The hollow base of a robot needs a floor that carries two cable sockets and lets out cooling air, up to 87 m³/h; 500 a year are needed, for dry halls with IP20. With x forward from the base axis, the floor lies against a face 8 mm above the table, in a recess that is 162 mm round on the axis, 114 mm wide between the rear anchor bolts and open to the rear behind x = −99, with M4 threads at (−200, ±67), (−125, ±67), (−52, ±52) and (52, ±52). The sockets, 54 × 28 mm with M3 screws 64 mm apart along x, sit at (−66, ±22) and stand 5 mm out below the floor, where plugs meet them through the table, and a cable bracket needs M4 holes at (10, −27.5) and (10, −40.5).

Height decides the thickness. The sockets stand out 5 mm within a recess of 8, so a 2 mm sheet keeps them 1 mm off the table. A flat laser-cut blank of DC01, zinc-plated, does the whole job without a bend.

The outline follows the recess: 160 mm round on the axis, 112 mm wide between the anchor bolts and 144 mm wide at the rear. Eight M4 screws hold it from below, so the pull of the plugs is spread over the rim.

The air leaves at the rear, where the gap above the table is open to three sides. Twenty slots of 52 × 4 mm give about 4,090 mm², but the gap under the sheet is only 6 mm high and is the narrower place: round the slots, from the step at x = −99, it is 89 + 110 + 89 = 288 mm long, which gives about 1,730 mm². If all the air went this way, it would flow at 0.0242 / 0.00173 = 14 m/s. That takes about 0.6 × 14² = 118 Pa, more than a small axial fan builds up, so over a closed table the floor falls short of 87 m³/h. The table must be open under the slots too, over 80 × 114 mm about x = −150; the slots are then the narrowest place, at 0.0242 / 0.00409 = 5.9 m/s and under a fifth of that pressure. Slots 4 mm wide keep fingers out, well inside the 12.5 mm of IP20.

The model, in build123d:

```python
"""Base cover, with x forward from the base axis; z = 0 is its underside, 6 mm above the table."""

import math
from collections import namedtuple
from build123d import *

FRONT, REAR, LEFT, RIGHT, UP, DOWN = (Vector(v) for v in ((1, 0, 0), (-1, 0, 0), (0, 1, 0), (0, -1, 0), (0, 0, 1), (0, 0, -1)))
LEAD_IN = 0.5
PITCH = {3: 0.5, 4: 0.7, 5: 0.8, 6: 1, 8: 1.25, 10: 1.5, 12: 1.75}
CLEAR = {3: 3.4, 4: 4.5, 5: 5.5, 6: 6.6, 8: 9, 10: 11}
COUNTERSINK = 2.24  # times the thread, for ISO 10642
FLOOR_RECESS = 8
FLOOR_X = (-209, -102)
FLOOR_HALF = 72
FLOOR_WAIST = 56
FLOOR_R = 80
FLOOR_SCREWS = [(x, way * y) for x, y in ((-200, 67), (-125, 67), (-52, 52), (52, 52)) for way in (-1, 1)]
FLOOR_VENT_X, FLOOR_VENTS, FLOOR_VENT = -150, 10, (52, 4)  # outlet of the cooling air, into the gap above the table
SHEET = 2
CLIPS = {"base": 21, "J1": 21, "J2": 19, "J3": 19, "elbow": 17, "forearm": 15, "left": 14, "right": 7}
CLIP_BAND = 2
CLIP_EAR = 9
CLIP_RISE, CLIP_REACH = ({name: bore / 2 + more for name, bore in CLIPS.items()} for more in (CLIP_BAND, CLIP_EAR))
BASE_CLIP = Vector(10, 0, 56)
BRACKET_SCREWS = [(15, 0), (28, 0)]
POWER_AT = (-66, 22)
SIGNAL_AT = (-66, -22)
Socket = namedtuple("Socket", "wide high proud deep pitch")
MAIN_SOCKET = Socket(54, 28, 5, 26, 64)
USER_SOCKET = Socket(27.5, 10.7, 7, 9, 33.3)
DSUB_CUTOUT = (28.8, 11.4)
DSUB_SLOPE = 10


def turned(profile, at=(0, 0, 0), way=UP):
    """A body of revolution from (radius, height) corners."""
    with BuildPart() as body:
        with BuildSketch(Plane.XZ):
            add(outline(profile))
        revolve(axis=Axis.Z)
    return Plane(at, z_dir=way) * body.part


def outline(corners, radius=0):
    """A polygon with rounded corners."""
    area = sum(a[0] * b[1] - a[1] * b[0] for a, b in zip(corners, [*corners[1:], corners[0]]))
    face = Face(Wire.make_polygon(corners if area > 0 else corners[::-1]))
    return face.fillet_2d(radius, face.vertices()) if radius else face


def oblong(x0, x1, y0, y1, radius=0):
    return outline([(x0, y0), (x1, y0), (x1, y1), (x0, y1)], radius)


def stadium(between, wide):
    with BuildSketch() as slot:
        SlotCenterToCenter(between, wide)
    return slot.face()


def prism(plane, face, start, end, taper=0):
    with BuildPart() as body:
        extrude(plane.offset(start) * face, amount=end - start, taper=taper)
    return body.part


def on(plane, spots, z=0):
    return [plane.from_local_coords((x, y, z)) for x, y, *_ in spots]


Cut = namedtuple("Cut", "name kind way spots size depth")


def cut_bodies(cut):
    """What a cut takes away."""
    r, deep = cut.size / 2, cut.depth
    if cut.kind in ("face", "pocket"):  # size: the cutter, which rounds the corners
        plane = Plane(cut.spots[0], z_dir=cut.way)
        return [prism(plane, outline([tuple(plane.to_local_coords(p))[:2] for p in cut.spots], r), 0, deep)]
    if cut.kind == "slot":
        a, b = map(Vector, cut.spots)
        return [prism(Plane((a + b) / 2, b - a, cut.way), stadium((b - a).length, cut.size), 0, deep)]
    if cut.kind == "countersink":  # size: the screw
        hole, head = CLEAR[cut.size] / 2, COUNTERSINK * r
        profile = [(0, 2), (head, 2), (head, 0), (hole, hole - head), (hole, -deep), (0, -deep)]
    elif cut.kind == "tap":
        core, end = round(cut.size - PITCH[cut.size] + 0.01, 1) / 2, deep + 2 * PITCH[cut.size]
        profile = [(0, 2), (r, 2), (r, -deep), (core, -deep), (core, -end), (0, -end - 0.36 * core)]
    else:
        profile = {"drill": [(0, 2), (r, 2), (r, -deep), (0, -deep - 0.36 * r)],
                   "ream": [(0, 2), (r, 2), (r, -deep), (r - 0.1, -deep), (r - 0.1, -deep - 0.5), (0, -deep - 0.5 - 0.36 * (r - 0.1))],
                   **dict.fromkeys(("recess", "line bore", "inner face"), [(0, 0), (r, 0), (r, deep), (0, deep)]),
                   "back face": [(0, 0), (r, 0), (r, -deep), (0, -deep)],
                   "seat": [(0, 0), (r, 0), (r, deep - LEAD_IN), (r + LEAD_IN + 0.1, deep + 0.1), (0, deep + 0.1)]}[cut.kind]
    body = turned(profile)
    return [Plane(p, z_dir=cut.way) * body for p in cut.spots]


def d_shape(wide, high, radius=2.6):
    """The outline of a D-sub, with its wide side down."""
    low = wide / 2 - radius + radius * math.tan(math.radians(45 + DSUB_SLOPE / 2))
    top = low - high * math.tan(math.radians(DSUB_SLOPE))
    return outline([(-low, -high / 2), (low, -high / 2), (top, high / 2), (-top, high / 2)], radius)


def socket_window(socket):
    if socket == USER_SOCKET:
        return d_shape(*DSUB_CUTOUT, 2.1)
    return oblong(-socket.wide / 2 - 0.3, socket.wide / 2 + 0.3, -socket.high / 2 - 0.3, socket.high / 2 + 0.3, 3)


def socket_screws(socket, at=(0, 0)):
    return [(at[0] + way * socket.pitch / 2, at[1]) for way in (-1, 1)]


def socket_cutout(socket):
    with BuildSketch() as cutout:
        add(socket_window(socket))
        with Locations(*socket_screws(socket)):
            Circle(CLEAR[3] / 2)
        if socket == USER_SOCKET:  # its screw holes are open to the window
            Rectangle(socket.pitch, 2.4)
    return cutout.sketch


Plate = namedtuple("Plate", "blank thick taps sinks cuts", defaults=[(), (), ()])


def plate_cuts(plate):
    return [Cut(name, kind, UP, on(Plane.XY, spots, plate.thick), thread, plate.thick + 2)
            for name, kind, holes in (("tapped holes", "tap", plate.taps), ("countersunk holes", "countersink", plate.sinks)) for thread, spots in holes]


BRACKET_SEAT = Plane((BASE_CLIP.X, -CLIP_RISE["base"], FLOOR_RECESS), RIGHT, UP)


def base_cover():
    with BuildSketch() as blank:
        add([oblong(*FLOOR_X, -FLOOR_HALF, FLOOR_HALF, 6), oblong(FLOOR_VENT_X, 0, -FLOOR_WAIST, FLOOR_WAIST)])
        Circle(FLOOR_R)
        fillet([corner for corner in blank.vertices() if abs(abs(corner.Y) - FLOOR_WAIST) < 0.1], 6)
        with Locations(*FLOOR_SCREWS, *((p.X, p.Y) for p in on(BRACKET_SEAT, BRACKET_SCREWS))):
            Circle(CLEAR[4] / 2, mode=Mode.SUBTRACT)
        with Locations(POWER_AT, SIGNAL_AT):
            add(socket_cutout(MAIN_SOCKET), mode=Mode.SUBTRACT)
        with Locations((FLOOR_VENT_X, 0)), GridLocations(2 * FLOOR_VENT[1], FLOOR_VENT[0] + 6, FLOOR_VENTS, 2):
            SlotOverall(*FLOOR_VENT, rotation=90, mode=Mode.SUBTRACT)
    return Plate(blank.face(), SHEET)


plate = base_cover()

with BuildPart() as piece:
    extrude(plate.blank, amount=plate.thick, dir=UP)
    for cut in (*plate.cuts, *plate_cuts(plate)):
        add(cut_bodies(cut), mode=Mode.SUBTRACT)

result = piece.part
```
